The belts of a power press are tightened by raising its motor. The motor stands on this part, which four M24 studs carry above a fixed platform.

Positions are from the part's centre, x along the motor's shaft.
- Motor: IEC 160M, 115 kg. Its feet have 14.5 mm holes at x = -106 and 104, 127 mm to either side, and reach 152 mm to either side.
- Fixed platform: 408 x 470 mm, with stud holes at x = ±162, 200 mm to either side.
- The studs must stay square to the part and not turn in it, while nuts on the platform are worked.
- Belts pull down with about 2.2 kN at x = -322.
- The motor's cable needs an M6 fixing at x = -100, 179 mm to one side.
- Vibration, oil mist; edges are within reach of hands.
- 40 a year.

All the interfaces lie in one plane, so this is a flat plate. I match the platform below, 408 x 470 mm with 12 mm corners. That leaves 35 mm or more from each stud's centre to an edge, and the studs pass outside the motor's feet.

The belts pull outside the stud pattern, so the two studs on that side carry about 3.9 kN together. From each stud to the nearest foot hole is 92 mm. If 200 mm of the plate's width shares that bending, 1.95 kN x 92 mm makes only about 13 MPa at 20 mm thickness. I keep 20 mm for the studs: it gives each M24 thread 20 mm of hold, and keeps it square before it is welded fast.

The material is therefore mild steel S235, laser-cut. The four motor holes are drilled to 14.5 mm, the stud holes tapped M24, and one M6 thread takes the cable's clip. Edges are broken by 0.3 mm.

The model, in build123d:

```python
"""Motor plate."""

from build123d import *

SIDES = (-1, 1)
EDGE_BREAK = 0.3  # of edges that a hand meets; on plate and sheet it is ground by hand before painting
MOTOR_X = -550
MOTOR_FEET = [(x, sy * 127) for x in (108, 318) for sy in SIDES]
PLATFORM = (408, 470, 20)
PLATFORM_X = -336
STUDS = [(sx * 162, sy * 200) for sx in SIDES for sy in SIDES]
MOTOR_PLATE_CLIP = (-100, -179)
CUT = Mode.SUBTRACT


def spots(face, points):
    return [face * Pos(*p) for p in points]


def outline(points):
    """A polygon; a third number rounds that corner."""
    with BuildSketch(mode=Mode.PRIVATE) as sketch:
        with BuildLine():
            Polyline(*[p[:2] for p in points], close=True)
        make_face()
        for u, v, r in (p for p in points if len(p) > 2):
            fillet(sketch.vertices().sort_by_distance((u, v, 0))[0], r)
    return sketch.sketch


def slab(sketch, z0, z1, place=Location(), mode=Mode.ADD):
    """A sketch or polygon, extruded from z0 to z1 of a place."""
    face = place * Pos(0, 0, z0) * (outline(sketch) if isinstance(sketch, list) else sketch)
    extrude(face, amount=z1 - z0, dir=place.z_axis.direction, mode=mode)


def disc(d, z0, z1, centre=(0, 0), mode=Mode.ADD):
    with Locations((*centre, (z0 + z1) / 2)):
        Cylinder(d / 2, abs(z1 - z0), mode=mode)


def break_edges(plate):
    """All round both faces of a cut plate."""
    levels = plate.edges().group_by(Axis.Z)
    chamfer([*levels[0], *levels[-1]], EDGE_BREAK)


def drill(places, d, depth):
    with Locations(*places):
        Cylinder(d / 2, depth, align=(Align.CENTER, Align.CENTER, Align.MAX), mode=CUT)


def platform():
    with BuildSketch(mode=Mode.PRIVATE) as plan:
        RectangleRounded(*PLATFORM[:2], 12)
    slab(plan.sketch, 0, PLATFORM[2])


with BuildPart() as plate:
    platform()
    break_edges(plate)
    drill(spots(Pos(0, 0, PLATFORM[2]), STUDS), 24, PLATFORM[2])
    drill(spots(Pos(MOTOR_X - PLATFORM_X, 0, PLATFORM[2]), MOTOR_FEET), 14.5, PLATFORM[2])  # IEC 160M base
    disc(6, 0, PLATFORM[2], MOTOR_PLATE_CLIP, CUT)

result = plate.part
```
